This is the base of a robot's right wheel module: everything else in the module stands on it. Seen from the right, x is forward from the robot's middle and z up from the floor, in mm.

- It lies flat against a steel wing that reaches from x = -80 to 80 and up to z = 70. M4 threads in the wing: (-58, 39), (-66, 50), (52, 39), (52, 61). Dowels of 4 mm: (±36, 34).
- Wheel axles, 8 mm: (±124, 50).
- Posts with M4 threads stand on its outer face at (1.1, 139.8), (-51.8, 149.1), (-61.1, 96.2), (-20, 44), (28, 57), (-66, 66) and (62, 50).
- A belt idler on an M5 carriage bolt at x = 17 moves from z = 79 to 98.
- A grommet flange, 33 across, at (4, 50).
- A round cover, 95 across about the motor's axis (-30, 118), should hide the top.
- Worst load: the whole robot, 147 N, on one wheel. Stay 20 above the floor.
- 120 a year.

All the interfaces lie in one plane, so a flat plate of 4 mm 6061-T6, cut by laser, does the job. Both axle holes and the dowel holes are reamed in one jig, because they set how parallel the wheels run. It is then anodised.

In its plane the load is small: 147 N x 72 mm from axle to nearest screws is 10.6 N m, under 9 MPa in the front arm, which is 48 high there and has two 4.5 mm holes. The thickness comes from the screws. The post screws go in from the wing's side, and their M4 heads must be sunk so that the plate lies flat. The sinks are 2.2 deep and leave 1.8 under them.

The arms have a radius of 28 about the axles, and a head of radius 44.5 surrounds the motor's axis. The idler's slot is 5.5 wide, so that the bolt's square neck can slide but not turn. A 34 mm hole clears the grommet.

The part in OpenSCAD (millimetres):

```openscad
// Right inner plate, drawn as seen from the right: y here is the height above the floor, and z points outward from the wing's face.

$fn = 180;
eps = 0.01;

AXLE_X = 124;
AXLE_Z = 50;
AXLES = [[-AXLE_X, AXLE_Z], [AXLE_X, AXLE_Z]];
MOTOR_X = -30;
MOTOR_Z = 118;
MOTOR_TURN = 35;
PLATE = 4;
HEAD_R = 44.5;
ARM_R = 28;
WAIST_Z = 70;
FRONT_SLANT = 22;  // normals of the two edges that fall from the motor
REAR_SLANT = 180 + MOTOR_TURN;
POST_CIRCLE = 38;
HEAD_POSTS = [for (a = [0, 90, 180]) [MOTOR_X + POST_CIRCLE * cos(MOTOR_TURN + a), MOTOR_Z + POST_CIRCLE * sin(MOTOR_TURN + a)]];
LOW_POSTS = [[-20, 44], [28, 57]];
LONG_POSTS = [[-66, 66], [62, AXLE_Z]];
MOUNT_SCREWS = [[-58, 39], [-66, AXLE_Z], [52, 39], [52, 61]];
DOWELS = [[-36, 34], [36, 34]];
DOWEL_D = 4;
WAY_X = 4;
GROMMET_FLANGE_D = 33;
IDLER_X = 17;  // its slot: at the top the belt is slack enough to pass the motor pulley's flange
IDLER_LOW = 79;
IDLER_HIGH = 98;
BOLT_D = 5;
AXLE_D = 8;
PRESS = 0.03;
CLEAR = [[2, 2.4], [2.2, 2.4], [2.9, 3.3], [3, 3.4], [4, 4.5], [5, 5.5]];
SINK = 2.24;

top = AXLE_Z + ARM_R;
posts = concat(HEAD_POSTS, LOW_POSTS, LONG_POSTS);

function full_turn(a) = a - 360 * floor(a / 360);

function polar(x, y, r, angle) = [x + r * cos(angle), y + r * sin(angle)];

// The normal's angle where a band laid anticlockwise leaves circle a for circle b.
function leaves(a, b) =
    atan2(b[1] - a[1], b[0] - a[0]) - acos((a[2] - b[2]) / norm([b[0] - a[0], b[1] - a[1]]));

// The band's arc on circle c, between its neighbours.
function arc(before, c, after) =
    let (
        start = leaves(before, c),
        end = leaves(c, after),
        sweep = c[2] >= 0 ? full_turn(end - start) : -full_turn(start - end),
        steps = max(1, ceil(abs(sweep) / 360 * $fn))
    )
    [for (i = [0 : steps]) polar(c[0], c[1], c[2], start + sweep * i / steps)];

// The outline of straights and arcs round circles [x, y, r]; r < 0 is passed from outside.
module wrapped(circles) {
    n = len(circles);
    polygon([for (i = [0 : n - 1])
        each arc(circles[(i + n - 1) % n], circles[i], circles[(i + 1) % n])]);
}

// The circle r whose centre lies at height z, and which touches an edge that passes the motor's axis at that distance.
function slant(normal, distance, z, r) =
    [MOTOR_X + (distance - r - (z - MOTOR_Z) * sin(normal)) / cos(normal), z, r];

// Countersinks for ISO 10642 screws in the face at z = 0.
module sinks(places, d) {
    head = SINK * d / 2;
    hole = lookup(d, CLEAR) / 2;
    for (p = places)
        translate([p[0], p[1], -eps])
            cylinder(h = head - hole + 2 * eps, r1 = head + eps, r2 = hole - eps);
}

module holes(places, d) {
    for (p = places)
        translate(p) circle(d = d);
}

// Round holes, and the idler's slot.
module plate_holes() {
    holes(concat(posts, MOUNT_SCREWS), lookup(4, CLEAR));
    holes(AXLES, AXLE_D);
    holes(DOWELS, DOWEL_D - PRESS);
    holes([[WAY_X, AXLE_Z]], GROMMET_FLANGE_D + 1);
    translate([IDLER_X, (IDLER_LOW + IDLER_HIGH) / 2])
        offset(r = 0.25)
            square([lookup(BOLT_D, CLEAR) - 0.5, IDLER_HIGH - IDLER_LOW + BOLT_D - 0.5], center = true);
}

module profile() {
    wrapped([
        concat(AXLES[0], [ARM_R]),
        concat(AXLES[1], [ARM_R]),
        [AXLE_X - 40, WAIST_Z + 24, -24],
        slant(FRONT_SLANT, HEAD_R, WAIST_Z + 10, -10),
        [MOTOR_X, MOTOR_Z, HEAD_R],
        slant(REAR_SLANT, HEAD_R, top + 4, -4)
    ]);
}

difference() {
    linear_extrude(height = PLATE)
        difference() {
            profile();
            plate_holes();
        }
    sinks(posts, 4);
}
```
